- Job: joins the fixed upper part of a lamp's table clamp to its sliding jaw, and carries the clamping force.
- Datum: underside of the clamp's foot, and the axis of the lamp's socket (x = 0).
- Clamp body: plastic, moulded round the rod on a level axis 12 mm above the datum. It offers room from x = −16 to 13 mm. The socket's bore comes down to 17.5 mm above the datum.
- Jaw: 16 mm high, slides with an 8.15 mm hole on a plumb axis at x = 31.5 mm.
- Hand nut under the jaw: M8 coarse, its thread 1.2 to 8 mm below the jaw.
- Stack below the datum: 3 mm pad, table top of 10 to 40 mm, 2 mm pad, jaw, nut.
- Load: 600 N, acting on the table at x = 5 mm. The rod must not turn or pull out of the body.
- Dry rooms, handled often. 100,000 a year.

The force acts 26.5 mm from the plumb leg, so that leg bends with 600 × 26.5 = 15.9 N m. At the M8 thread's root (6.47 mm) this is 599 MPa, or 617 with the direct pull. Class 8.8 yields at 640 and leaves almost nothing. The rod is therefore 23MnB4 hardened to class 10.9, which bears 940.

It starts as 7.14 mm wire, close to the thread's pitch diameter, so M8 is rolled up from it without turning. The bend has a centreline radius of 11.5 mm and is made while the wire is soft; hardening and zinc plating follow.

The long leg ends 78 mm below the datum. The deepest stack needs 69. The thread covers the lower 67 mm and stops 11 mm short of the datum, clear of the bend.

The short leg is buried from x = −12. A 2.5 mm cross hole, 5 mm from its end, fills with the body's plastic and keys the rod against turning and pulling out.

The model, in FreeCAD:

```python
"""Clamp rod."""

import math

import FreeCAD as App
import Part
from FreeCAD import Vector

FOOT_Z = 78
ROD_D = 7.14
ROD_THREAD = 8
ROD_THREAD_L = 67
ROD_X = 31.5
ROD_Z = 12
ROD_R = 11.5
ROD_START, ROD_KEY = -12, (2.5, 5)  # the buried end and its key hole

start = Vector(ROD_START, 0, ROD_Z)
bend_start = Vector(ROD_X - ROD_R, 0, ROD_Z)
bend_mid = Vector(
    ROD_X - ROD_R + ROD_R * math.sin(math.pi / 4),
    0,
    ROD_Z - ROD_R + ROD_R * math.cos(math.pi / 4),
)
bend_end = Vector(ROD_X, 0, ROD_Z - ROD_R)
foot = Vector(ROD_X, 0, -FOOT_Z)

path = Part.Wire(
    [
        Part.LineSegment(start, bend_start).toShape(),
        Part.Arc(bend_start, bend_mid, bend_end).toShape(),
        Part.LineSegment(bend_end, foot).toShape(),
    ]
)
profile = Part.Wire(Part.Circle(start, Vector(1, 0, 0), ROD_D / 2).toShape())
rod = path.makePipeShell([profile], True, False)

thread = Part.makeCylinder(ROD_THREAD / 2, ROD_THREAD_L, foot)
rod = rod.fuse(thread).removeSplitter()
foot_face = min(rod.Faces, key=lambda f: f.CenterOfMass.z)
rod = rod.makeChamfer(0.5, foot_face.Edges)

key_hole = Part.makeCylinder(
    ROD_KEY[0] / 2, 2 * ROD_D, Vector(ROD_START + ROD_KEY[1], 0, ROD_Z - ROD_D)
)

result = rod.cut(key_hole)
Part.show(result)
```
